In a pipette's volume counter, each full turn of one digit ring must move the next ring by a tenth of a turn, and between carries that ring must stay locked; two pinions per counter do this, 60,000 a year, autoclaved at 121 °C. Each turns on a fixed 2 mm axle, 10.5 mm from the axis of the 16 mm rings. From z = 0 at the pinion's lower thrust face, the driven ring has 20 teeth of 0.75 mm module up to z = 0.85, while the driving ring has only two such teeth, from z = 0.95 to 1.95, and above them a plain drum with one notch up to z = 3.25; the two pinions stack at 5.2 mm spacing, and a tooth carries at most 50 N mm / 7.5 mm = 6.7 N if a ring sticks.

Eight teeth of 0.75 mm module give a 3 mm pitch radius, which fits the axle's position, and the driving ring's two teeth and the notch between them turn the pinion a quarter. That moves the driven ring two teeth of 20, one digit.

The lock comes from making every second tooth longer. Four are 1.7 mm high and pass under the drum; the other four rise to 2.8 mm. Between carries two long teeth lie against the drum, one on each side, so the pinion cannot turn. Only at the notch can a long tooth swing through.

The hub is 5.2 mm tall and so spaces the next pinion. At 4.2 mm across it clears the drums by 0.4 mm.

It is injection moulded in PPS-GF40 for stiff small teeth. The driving ring meets a short tooth only from z = 0.95 to 1.7, over 0.75 mm of its height. With 6.7 N at the tip, and only that height counted, the root sees 6.7 x 1.5 / (0.75 x 0.92² / 6) = 95 MPa, about half the material's tensile strength of some 190 MPa.

CAD program (FreeCAD, mm):

```python
"""Carry pinion. Eight teeth, of which every second is long and lies against the drum above."""

import FreeCAD as App
import Part
from FreeCAD import Vector
from math import acos, cos, pi, radians, sin, tan

play = 0.1
ring_r = 8
layer = 1.1
ring_pitch = 5.2
module, wheel_teeth, pinion_teeth, pinion_tip, shift, backlash = 0.75, 20, 8, 3.75, 0.1, 0.08
axle_r = module * (wheel_teeth + pinion_teeth) / 2
axle_angle = 118
axle_d = 2
post_r = 2.2

origin, up = Vector(0, 0, 0), Vector(0, 0, 1)
root_r = axle_r - ring_r - 0.25


def tooth(height, turn):
    """Involute tooth of the carry pinion; it points along turn."""
    pressure = radians(20)
    pitch_r = module * pinion_teeth / 2
    base_r = pitch_r * cos(pressure)

    def point(r, side):
        roll = acos(min(1, base_r / r))
        half = (pi / 2 + 2 * shift * tan(pressure) - backlash / module) / pinion_teeth + tan(pressure) - pressure - tan(roll) + roll
        return Vector(r * cos(half), side * r * sin(half), 0)

    a, b = [[point(r, side) for r in (base_r, (base_r + pinion_tip) / 2, pinion_tip)] for side in (1, -1)]
    foot = Part.makePolygon([a[0], point(root_r - 0.2, 1), point(root_r - 0.2, -1), b[0]])
    outline = Part.Wire([
        Part.Arc(*b).toShape(),
        Part.LineSegment(b[2], a[2]).toShape(),
        Part.Arc(*a).toShape(),
        *foot.Edges,
    ])
    return Part.Face(outline).extrude(up * height).rotated(origin, up, turn)


teeth_h = 2 * layer - 5 * play
long_h = teeth_h + layer

# The seam of the root cylinder lies inside a long tooth
root = Part.makeCylinder(root_r, long_h).rotated(origin, up, axle_angle + 45)
teeth = []
for i in range(pinion_teeth):
    teeth.append(tooth(long_h if i % 2 else teeth_h, axle_angle + i * 360 / pinion_teeth))
post = Part.makeCone(post_r - play, post_r - 2 * play, ring_pitch)
bore = Part.makeCylinder(axle_d / 2 + 0.05, ring_pitch)

pinion = root.multiFuse(teeth + [post]).removeSplitter()
result = pinion.cut(bore).removeSplitter()
Part.show(result)
```
